An electric cylinder spreads the legs of a training chair's user. If its control fails, something inside must end the outward stroke before the joint is overrun.

- The piston carries a 25 mm rod, which leaves through a cap. The stop goes round the rod, between piston and cap.
- At the end of the joint's range, piston and cap are 59.0 mm apart. Motion must end 0.5 to 2 mm later.
- The rod's bush fills a 28 mm hole in the cap and must not be struck.
- The barrel is 56 mm square inside and holds grease.
- The drive pushes with up to 2.6 kN.
- One per chair, 200 a year.

Only the length matters much, so this should be a piece of tube cut to size. At 58 mm it stops the piston 1.0 mm past the joint's range, inside the allowed band. A saw holds that easily.

The bore is 26 mm, which clears the rod by 0.5 mm all round. The outside is 34 mm. That reaches 3 mm past the bush on every side, so the blow goes into the cap's metal, and it leaves 11 mm to the barrel's walls for grease to pass.

The ring that touches the cap, between 28 and 34 mm, has 292 mm². At 2.6 kN it is pressed with 9 MPa, which aluminium 6063-T6 bears many times over. It doesn't rust and needs no finish. Steel would only add weight.

The model, in CadQuery:

```python
"""Spread inner stop."""

import math
import cadquery as cq

HIP, LIFT_RANGE = (970, 707), (0, 45)  # the legs lift about the hip joints, 87 over the seat, with the thighs level on their pads
PELVIS_AXIS, PELVIS_RANGE = (1125, 420), (-10, 10)
SPREAD_RANGE = (-2, 23)
REAR_BEAM_Y = 1490
LIFT_PIN_AT = (330, 2)
BARREL_END = 290
PISTON_T = 20
PISTON_Z = 60
CAP = (90, 66, 20)
CAP_SPIGOT = 4
ROD_L = 260
CELL_L, EYE_REACH = 40, 36
CELL_END = PISTON_Z + ROD_L + CELL_L
CLOSED, STROKE = CELL_END + EYE_REACH, BARREL_END - CAP_SPIGOT - PISTON_Z - PISTON_T
LIFT_EXTRA = 165
STOP_TUBE, OVERTRAVEL = (34, 4), 1.5  # sleeves on the rod end the stroke just past the joint's range
TRUNNION = (REAR_BEAM_Y, 170)
PELVIS_LEVER = 150
PELVIS_SPAN = 430
NOSE_Y = 100
SPINDLE = (137, 850)
SPREAD_LEVER = 120
LINK = 145
YOKE_PINS = 44
YOKE_EYE = 48
YOKE_REAR = 40


def polar(radius, angle):
    return radius * math.cos(math.radians(angle)), radius * math.sin(math.radians(angle))


def bearing_to(a, b):
    return math.degrees(math.atan2(b[1] - a[1], b[0] - a[0]))


def lever_tip(pivot, lever, foot, span, turn):
    """Where a lever about pivot meets a link of length span from foot; turn picks the side."""
    far = math.dist(pivot, foot)
    opening = math.degrees(math.acos((far**2 + lever**2 - span**2) / (2 * far * lever)))
    a, b = polar(lever, bearing_to(pivot, foot) + turn * opening)
    return pivot[0] + a, pivot[1] + b


def under_hip(radius, ahead):
    """A place in the side view, so many degrees ahead of the plumb line from the hips."""
    a, b = polar(radius, -90 - ahead)
    return HIP[0] + a, HIP[1] + b


def raised(point, pivot, angle):
    """A point of the side view after a turn that lifts what lies before the pivot."""
    a, b = polar(math.dist(point, pivot), bearing_to(pivot, point) - angle)
    return pivot[0] + a, pivot[1] + b


def sleeve(outside, inside, length):
    return cq.Workplane("XY").circle(outside / 2).circle(inside / 2).extrude(length)


LIFT_PIN = under_hip(*LIFT_PIN_AT)
PELVIS_PIN = lever_tip(PELVIS_AXIS, PELVIS_LEVER, TRUNNION, PELVIS_SPAN, -1)
SPREAD_LEVER_ANGLE = sum(SPREAD_RANGE) / 2
SPREAD_PIN, *SPREAD_PIN_ENDS = [(SPINDLE[0] - a, SPINDLE[1] + b) for spread in (0, *SPREAD_RANGE) for a, b in [polar(SPREAD_LEVER, SPREAD_LEVER_ANGLE - spread)]]
YOKE_Y, *YOKE_ENDS = [y - math.sqrt(LINK**2 - (x - YOKE_PINS / 2) ** 2) - YOKE_REAR for x, y in (SPREAD_PIN, *SPREAD_PIN_ENDS)]
OUT = {  # how far each cylinder's rod stands out: as drawn, and at both ends of its joint's range
    "lift": [math.dist(TRUNNION, raised(LIFT_PIN, HIP, lift)) - CLOSED - LIFT_EXTRA for lift in (0, *LIFT_RANGE)],
    "pelvis": [math.dist(TRUNNION, raised(PELVIS_PIN, PELVIS_AXIS, tilt)) - CLOSED for tilt in (0, *PELVIS_RANGE)],
    "spread": [y - YOKE_EYE - NOSE_Y - CLOSED for y in (YOKE_Y, *YOKE_ENDS[::-1])],
}
NECK = PISTON_Z + ROD_L - BARREL_END - CAP[2]  # between cap and load cell, with the rod drawn in
STOP_L = {name: (round(NECK + OUT[name][1] - OVERTRAVEL), round(STROKE - OUT[name][2] - OVERTRAVEL)) for name in ("pelvis", "spread")}  # outer and inner sleeve
length = STOP_L["spread"][1]

result = sleeve(STOP_TUBE[0], STOP_TUBE[0] - 2 * STOP_TUBE[1], length)
```
